Air rises through narrow ducts between the layers of a transformer coil. Spacers hold these ducts open while the next layer is wound over them, and for decades after.

1. Duct width: 10 mm. Coil height, with its end insulation: 400 mm.
2. Most places are flat. At some corners the inner wall has a radius of 26 mm and the outer wall 36 mm; the same spacer must fit there.
3. Spacers stand up to 55 mm apart. In some ducts, a short circuit presses the walls together with about 0.57 MPa.
4. They should block little air and must not cut the insulation.
5. The coil is varnished, baked and then runs hot. The spacer must insulate.
6. One unit takes 99, so 59,400 are needed a year.

At nearly 60,000 a year, a constant section cut to length is the cheapest form. I use pultruded glass-fibre rod, whose fibres run lengthwise, sawn to 400 mm.

The section is a dogbone, 8 mm wide and 10 mm high. Broad ends spread the load on the insulation, and the hollowed sides widen the air path. The waist is 5 mm: 0.57 MPa × 55 mm = 31 N for each millimetre of length, or 6.3 MPa at most.

The foot is flat. The top is crowned to a 30 mm radius, tighter than the 36 mm outer wall, so at a corner it touches with its middle and not its edges. The outer corners are rounded to 1 mm to protect the paper.

The model, in OpenSCAD:

```openscad
// Duct stick. Origin: the middle of its foot. It spans the duct along y.

$fn = 96;

WINDING_H = 380;
MARGIN = 10;  // the aramid layer insulation stands so far beyond the conductor at each end
DUCT = 10;
// dogbone section, crowned to lie in a coil's corner too
STICK_W = 8;
STICK_WAIST = 5;
STICK_HOLLOW_R = 3;
STICK_R = 1;
STICK_CROWN_R = 30;
COIL_H = WINDING_H + 2 * MARGIN;

module section() {
    difference() {
        offset(r = STICK_R) offset(delta = -STICK_R)
            intersection() {
                translate([-STICK_W / 2, 0])
                    square([STICK_W, 2 * DUCT]);
                translate([0, DUCT - STICK_CROWN_R])
                    circle(STICK_CROWN_R, $fn = 360);
            }
        for (side = [-1, 1])
            translate([side * (STICK_WAIST / 2 + STICK_HOLLOW_R), DUCT / 2])
                circle(STICK_HOLLOW_R);
    }
}

linear_extrude(height = COIL_H, center = true)
    section();
```
